One shaft turns through 85 degrees to swing all three blades of a 10 kV disconnector; measured along it from the middle pole, two crank plates stand 12.3 mm to either side of each pole at -200, 0 and 200 mm, and bronze bearings with 20.1 mm bores lie from 230 to 236 mm on both sides, with clamp collars outside. Discs 6 mm thick, with 20.05 mm bores and 20 mm hubs pointing inward, sit at 340 mm for the drive rod and at -327.4 mm for an interlock, each held by a 6 mm cross pin. The rod acts at 346 mm, 27 mm off the axis, to stay 120 mm from live copper that ends at 220 mm; switching takes an estimated 38 N m, a full 250 N on a jammed handle may put 5 kN into the rod, and 400 shafts a year are needed.

A single 20 mm bar keeps the three poles in step. Bright bar already fits the bearings, so it is only faced, chamfered and reamed for its pins. The cranks are welded on, and S355 welds well; zinc plating follows.

It is 673.4 mm long and ends flush with both discs. The 6 mm pin holes are at 327 and -314.4 mm, in the middle of the hubs, and lie in one plane so that rod and interlock keep their timing.

The overhang to the rod is the weak point. Switching needs at least 38 / 0.027 = 1400 N, which at 110 mm from the bearing gives 1400 × 110 / 785 = 196 MPa in bending. The jammed case gives 5000 × 110 / 785 = 700 MPa, far above the steel's 355. So on two bearings the shaft suits normal switching, but would bend under the estimated jam load. That load has to be measured, but the remedy doesn't wait for it: before the shaft is made, the frame's design must have a third bearing near the rod, and its designer is asked for one with the same bore and in line with the other two, from 304 to 310 mm, clear of the hub that begins at 317 mm. The rod then acts 36 mm from it, and the jam gives 5000 × 36 / 785 = 229 MPa in bending, or 273 MPa with the twist of 135 N m. That is within the steel's 355, but the shaft relies on this bearing in a jam. The bearing's bracket on the frame has to hold about 5000 × 113 / 74 = 7600 N. The model holds only the shaft, which is plain there and takes the third bearing without a change.

The model, in CadQuery:

```python
"""Line shaft."""

import cadquery as cq

SHAFT_D = 20
HUB_D = 36
HUB_L = 20
CROSS_PIN_D = 6
MAIN_CROSS_PIN = 45
DRIVE_X = 340
PLATE_T, LAYER = 6, 6.3  # levers, and their spacing side by side

INNER_DISC_X, OUTER_DISC_X = DRIVE_X - 2 * LAYER, DRIVE_X
CROSS_PIN_IN = (PLATE_T + HUB_L) / 2


def shaft_blank(start, end):
    return (
        cq.Workplane("YZ", origin=(start, 0, 0))
        .circle(SHAFT_D / 2)
        .extrude(end - start)
        .edges("%CIRCLE")
        .chamfer(1)
    )


discs = [OUTER_DISC_X, -INNER_DISC_X]
pin_angle = MAIN_CROSS_PIN

ends = [x + PLATE_T / 2 * x / abs(x) for x in discs]
cross_pins = (
    cq.Workplane("XY")
    .pushPoints([(x - CROSS_PIN_IN * x / abs(x), 0) for x in discs])
    .circle(CROSS_PIN_D / 2)
    .extrude(HUB_D / 2, both=True)
    .rotate((0, 0, 0), (1, 0, 0), pin_angle + 90)
)

result = shaft_blank(min(ends), max(ends)).cut(cross_pins)
```
